We need the lowest shell of a drone's survey camera. It holds six optical modules looking straight down, all on one plane, and closes the camera from below. Only 12 a year.

Datum: centre of the camera's 64 x 82 mm outline, at the level of the bottom face, z up.
- Five imagers at (-12, -17), (-12, 0), (-12, 17), (12, 0), (12, 17): bodies 14 mm wide, 18 mm high.
- Thermal core at (14, -19): 16 mm wide, 22 mm high.
- Lens barrels: 9.9 and 11.9 mm across, 2.5 mm long, ending flush with the bottom face.
- Middle shell above: 64 x 82 mm, corners 5 mm, resting at z = 35.5. Its spigot is 61.5 x 79.5 mm and 1 mm long.
- M2.5 bolts from below at (±27, ±36), heads seated at z = 32.5.
- Processor board above, on M2 screws at (±16, -35) and (±16, 31), spacers standing at z = 34.5.

Dry, dusty air; landings at 5 g.

Six lenses must look the same way, so they sit on one milled floor. Aluminium 6061 machines cleanly and stays flat, and at 12 a year a casting tool would never pay.

The floor is 2.5 mm thick, equal to the barrels, so the lenses end flush with the face. Holes of 10 and 12 mm locate them with 0.1 mm play. The walls round the modules are at least 2 mm. They step outward at one corner: the thermal core reaches y = -27, past the inner wall at -26 beside it. The room's inner corners are at least 4.5 mm in radius, so an 8 mm cutter can reach down 33 mm.

Above z = 30 the shell widens to a 64 x 82 mm flange. A recess 1 mm deep takes the spigot with 0.15 mm all round, which lines up the shells and makes dust turn a corner. The bolt heads sink 2.5 mm into the flange, outside the lens box. The flange also carries the processor's four M2 holes, and two blind 2 mm holes in its front edge.

The part in CadQuery (millimetres):

```python
"""Lens housing."""

import cadquery as cq

CAMERA, CAMERA_ROUND = (64, 82), 5
LENS_Z = 98
FLANGE_Z = 128
BODY_Z = 133.5
REGISTER = 1
REGISTER_IN = 1.1
LENS_BOX = [(-26, -28, 6.5), (-1, -28, 5), (7, -32, 7), (26, -32, 6.5), (26, -13, 7), (24, -8, 5), (24, 10, 5), (26, 15, 7), (26, 28, 6.5), (-26, 28, 6.5)]
LENS_ROOM = [(-24, -26, 4.5), (-0.5, -26, 7), (7.5, -30, 5), (24, -30, 4.5), (24, -13.5, 5), (22, -8.5, 7), (22, 26, 4.5), (-24, 26, 4.5)]
LENS_FLOOR, LENS_HOLE, THERMAL_HOLE = 2.5, 10, 12
IMAGERS, THERMAL_AT = ((-12, -17), (-12, 0), (-12, 17), (12, 0), (12, 17)), (14, -19)
BOLT_AT = (27, 36)
BOLT_CLEAR = 2.9
BOLT_SINK = 5
BOLT_SINK_DEPTH = 2.5
PROCESSOR_HOLES = ((-16, -35), (16, -35), (16, 31), (-16, 31))
SIDE_HOLE_D = 2
SIDE_HOLE_DEPTH = 4
FLANGE_HOLES = (10, 130.3)


def four(x, y):
    return [(-x, -y), (x, -y), (x, y), (-x, y)]


def camera_outline(inset=0.0):
    return [(x, y, CAMERA_ROUND - inset) for x, y in four(CAMERA[0] / 2 - inset, CAMERA[1] / 2 - inset)]


def rounded(corners):
    """A polygon from (x, y, radius of that corner)."""
    points = [c[:2] for c in corners]
    sketch = cq.Sketch().polygon(points + points[:1])
    for x, y, radius in corners:
        sketch = sketch.reset().vertices(cq.selectors.NearestToPointSelector((x, y, 0))).fillet(radius)
    return sketch.reset()


def prism(corners, z, height):
    return cq.Workplane("XY", origin=(0, 0, z)).placeSketch(rounded(corners)).extrude(height)


flange, top = FLANGE_Z - LENS_Z, BODY_Z - LENS_Z

holes = (
    cq.Workplane("XY")
    .pushPoints(IMAGERS)
    .circle(LENS_HOLE / 2)
    .pushPoints([THERMAL_AT])
    .circle(THERMAL_HOLE / 2)
    .pushPoints(four(*BOLT_AT))
    .circle(BOLT_CLEAR / 2)
    .pushPoints(PROCESSOR_HOLES)
    .circle(2 / 2)
    .extrude(top)
)
bolt_sinks = (
    cq.Workplane("XY", origin=(0, 0, flange))
    .pushPoints(four(*BOLT_AT))
    .circle(BOLT_SINK / 2)
    .extrude(BOLT_SINK_DEPTH)
)
side_holes = (
    cq.Workplane("XZ", origin=(0, -CAMERA[1] / 2, 0))
    .pushPoints([(x * FLANGE_HOLES[0], FLANGE_HOLES[1] - LENS_Z) for x in (-1, 1)])
    .circle(SIDE_HOLE_D / 2)
    .extrude(-SIDE_HOLE_DEPTH)
)

result = (
    prism(LENS_BOX, 0, flange)
    .union(prism(camera_outline(), flange, top - flange))
    .cut(prism(camera_outline(REGISTER_IN), top, -REGISTER))
    .cut(prism(LENS_ROOM, LENS_FLOOR, top))
    .cut(holes)
    .cut(bolt_sinks)
    .cut(side_holes)
)
```
